- Short arm that ties the lower edge of a mobile robot's side cover to its frame.
- Datum: the outer side face of a frame rail, at mid-height. The rail is a 40 × 30 × 2 mm mild steel tube lying flat, so this face is 30 mm high. The tube's corners are rounded to 4 mm, which leaves the middle 22 mm of the face flat.
- The arm stands square to the rail. At its outer end it carries a 5 mm steel end plate, whose outer face must lie 129.5 mm from the datum.
- That plate holds two M5 threads, 22 mm apart along the rail and 6 mm below mid-height.
- Load: 150 N downward at the outer end, three times its share of a 10.5 kg cover.
- Outdoors, wet and muddy.
- 120 a year.

Strength doesn't decide this part, so I take the rail's own tube, 40 × 30 × 2 mm in S235. It saves a second bar size, and its 30 mm height matches the rail's side, where it is welded.

It lies flat. The 40 mm width gives the end plate room for two screws 22 mm apart.

The length follows from the plate: 129.5 − 5 = 124.5 mm. Both ends are sawn square, with no holes and no notch. The arm's side walls meet the flat 22 mm of the rail's face. At its top and bottom walls the rail's rounded corners leave a gap that widens from 0.5 mm inside to 4 mm outside, and the weld fills it to keep the wet out. The two side seams alone, 2 mm thick and 22 mm high, would carry the load at 150 × 124.5 / 323 mm³ = 58 MPa.

At the rail the load gives 150 × 124.5 / 2,340 mm³ = 8 MPa. It is powder coated together with the welded frame.

CAD program (CadQuery, mm):

```python
"""Rear outrigger."""

import cadquery as cq

NARROW = 236  # half width behind the drive wheels
SKIN = 1.5
PLATE = 5
TUBE_W, TUBE_H, TUBE_WALL, TUBE_R = 40, 30, 2, 4
RAIL_Y = 85
RAIL_OUT = RAIL_Y + TUBE_W / 2
OUTRIGGER_L = NARROW - SKIN - PLATE - RAIL_OUT


def box_section(length, w=TUBE_W, h=TUBE_H, wall=TUBE_WALL, r=TUBE_R):
    outer = cq.Workplane("YZ").rect(w, h).extrude(length).edges("|X").fillet(r)
    bore = (
        cq.Workplane("YZ")
        .rect(w - 2 * wall, h - 2 * wall)
        .extrude(length)
        .edges("|X")
        .fillet(r - wall)
    )
    return outer.cut(bore)


arm = box_section(OUTRIGGER_L)

result = arm
```
